- Shields the back of a round circuit board from a wheel that turns beside it, and holds the wheel encoder's read head.
- Datum: wheel axis, and distance from the wheel's middle plane.
- Board: Ø76 × 1.6, its back at 40.4, in a round pocket Ø78 whose rim is at 39. Behind it the fork has M3 threads on R34 at 30°, 150° and 270°, and the board has holes to match.
- Turning parts: screw heads out to 29.7; a hub boss Ø43 out to 34.5, and on it an encoder ring Ø43 out to 37.5.
- Read head: 14 × 7 × 4, to stand 1 off the ring's rim, below the axle.
- Dust and tyre grit, indoors. 80 a year.

There are 10.7 mm between the turning screw heads and the back of the board. The lid takes 6.4 of them, so its face lies at 34 and clears the heads by 4.3 mm.

It is a shallow cup of printed PA12: floor 1.8 mm, rim 1.4 mm, outside diameter 77.4 mm to drop into the pocket. Nylon also insulates, which matters this close to solder joints.

Three posts 7.2 mm across stand on the screw circle and press the board on to its seat, so the same three screws hold board and lid. Their heads are countersunk and leave the wheel's side flat. A 45 mm hole in the floor lets the encoder ring turn with 1 mm to spare. The 4.6 mm of depth inside takes the 4 mm read head, which is bonded to the floor.

The part in CadQuery (millimetres):

```python
"""Board lid. Shields the back of the wheel's drive board from the tyre, and clamps it on three posts.
The origin is on the wheel's axis in the lid's face toward the wheel, 34 from the wheel's middle plane; Z points away from the wheel, and Y up."""

from math import cos, radians, sin
import cadquery as cq

FORK_GAP = 78
HUB_BOSS_D = 43
BRAKE_AT = 34
LEG_POCKET_D = 78
BOARD_SEAT_AT = 3
SPOKES = (30, 150, 270)
BOARD_T = 1.6
BOARD_BOLT_R = 34
BOSS_R = 4
CLEAR = {3: 3.4, 4: 4.5, 5: 5.5, 6: 6.6, 8: 9}
SUNK_HEAD = 2.24


def polar(radius, *angles):
    return [(radius * cos(radians(a)), radius * sin(radians(a))) for a in angles]


BOARD_BOLTS = polar(BOARD_BOLT_R, *SPOKES)
LID_H, LID_T = FORK_GAP / 2 + BOARD_SEAT_AT - BOARD_T - BRAKE_AT, 1.8

posts = cq.Workplane("XY").pushPoints(BOARD_BOLTS).circle(BOSS_R - 0.4).extrude(LID_H)

lid = (
    cq.Workplane("XY")
    .circle((LEG_POCKET_D - 0.6) / 2)
    .circle((HUB_BOSS_D + 2) / 2)
    .extrude(LID_H)
    .faces(">Z")
    .workplane(origin=(0, 0, 0))
    .circle((LEG_POCKET_D - 3.4) / 2)
    .cutBlind(LID_T - LID_H)
    .union(posts)
)

# Seen from below, Y is flipped.
result = (
    lid.faces("<Z")
    .workplane(origin=(0, 0, 0))
    .pushPoints([(x, -y) for x, y in BOARD_BOLTS])
    .cskHole(CLEAR[3], SUNK_HEAD * 3, 90)
)
```
